Round the nose of a pallet truck, a gap is left between the steel base, whose top is 176 mm above the floor, and a plastic cover whose hem hangs at 280. Design the piece that closes it and holds the cover's two lower M6 screws, at x ±304, z 293, pointing along y.

From the steering axis, with the nose toward −y, the cover's 3 mm wall has its outside on a 977 mm arc through (0, −277), then runs straight from (±138, −247) to (±204, −33). At the screws, 6 mm spacers reach back from the cover to y −24. Inside, a deck's edge runs from (±105, −250) to (±186, −18). The side panels' inner faces stand at x ±318.6 there. Expect kicks and knocks from pallets; 300 a year are needed.

The piece has to follow the cover's inside closely, so it is one strip of 4.8 mm S235, laser-cut, rolled and bent, then welded to the base. No press tool is involved.

The nose is rolled to 900 mm radius and stands 6 mm inside the cover at the middle. Corners of 44 mm radius turn it back along the cover's flanks. A reverse bend of 73° then lays each end flat at y −24, where the spacers land. The ends stop 2 mm short of the side panels.

The strip runs from z 176 to 284, so it overlaps the hem by 4 mm and no slot shows. The screws sit higher than that, so an ear at each end rises to z 310 around them. Each ear has an 8.7 mm hole for a self-clinching M6 nut, because nobody can hold a loose nut behind it once the truck is closed.

The part in OpenSCAD (millimetres):

```openscad
// Skirt.

$fn = 96;

T5 = 4.76;
CLINCH_6 = 8.7;  // hole for a self-clinching nut
NOSE_Y = -270;
BASE_TOP = 176;
SKIRT_TOP = 284;
BASE_RUN = [58, [18, 548], 8, [66, 110]];  // from the nose round the corner: straights and [angle, radius]
FLANK_ANGLE = 6;
SKIRT_SLANT = 73;
WING_Y = -24;
COVER_SCREW = [304, 293];
SIDES = [1, -1];

EAR_TOP = 310;
EAR_WIDTH = 32;
BEND_STEPS = 32;  // facets in each bend
eps = 0.1;

function way(a) = [cos(a), sin(a)];
function last(v) = v[len(v) - 1];
function reverse(v) = [for (i = [len(v) - 1 : -1 : 0]) v[i]];

// Points that follow a run of straights and [angle, radius] bends, at a distance to its left.
function course(start, heading, run, left = 0) =
    trace(start + way(heading + 90) * left, heading, run, left);

function trace(p, heading, run, left, k = 0) =
    k == len(run) ? [p] :
    let (
        step = run[k],
        bend = is_list(step),
        turn = bend ? step[0] : 0,
        r = bend ? step[1] * sign(turn) - left : 0,
        centre = p + way(heading + 90) * r,
        points = bend
            ? [for (i = [0 : BEND_STEPS - 1]) centre + way(heading - 90 + turn * i / BEND_STEPS) * r]
            : [p],
        next = bend ? centre + way(heading - 90 + turn) * r : p + way(heading) * step
    )
    concat(points, trace(next, heading + turn, run, left, k + 1));

// The section of a bent sheet that lies to the left of its run.
module strip(start, heading, run, thickness) {
    polygon(concat(
        course(start, heading, run),
        reverse(course(start, heading, run, thickness))
    ));
}

CORNER_END = last(course([0, NOSE_Y], 0, BASE_RUN));
function flank_x(y) = CORNER_END.x + (y - CORNER_END.y) * tan(FLANK_ANGLE);

start = [0, NOSE_Y + 2];
corner = [[6, 900], 6, [SKIRT_SLANT - 6, 44]];
tip = last(course(start, 0, corner));
slant = (WING_Y - tip.y - 12 * (1 - cos(SKIRT_SLANT))) / sin(SKIRT_SLANT);
root = last(course(start, 0, concat(corner, [slant, [-SKIRT_SLANT, 12]])));
end = flank_x(WING_Y) - T5 - 2;
half = [corner[1], corner[2], slant, [-SKIRT_SLANT, 12], end + eps - root.x];

// The bent sheet, tall enough for the ears.
module sheet() {
    translate([0, 0, BASE_TOP - eps])
        linear_extrude(EAR_TOP - BASE_TOP + 2 * eps)
            strip([-end - eps, WING_Y], 0, concat(reverse(half), [[12, 900]], half), T5);
}

// The skirt's outline from the front.
module front() {
    translate([-end, BASE_TOP])
        square([2 * end, SKIRT_TOP - BASE_TOP]);
    for (s = SIDES)  // ears for the cover's screws
        scale([s, 1])
            hull() {
                translate([end - EAR_WIDTH, BASE_TOP])
                    square([EAR_WIDTH, SKIRT_TOP - BASE_TOP]);
                translate([end - 3, EAR_TOP - 3])
                    circle(3);
                translate([end - EAR_WIDTH + 8, EAR_TOP - 8])
                    circle(8);
            }
}

difference() {
    intersection() {
        sheet();
        rotate([90, 0, 0])
            linear_extrude(-NOSE_Y)
                front();
    }
    for (s = SIDES)
        translate([s * COVER_SCREW[0], WING_Y + T5 + eps, COVER_SCREW[1]])
            rotate([90, 0, 0])
                cylinder(d = CLINCH_6, h = T5 + 2 * eps);
}
```
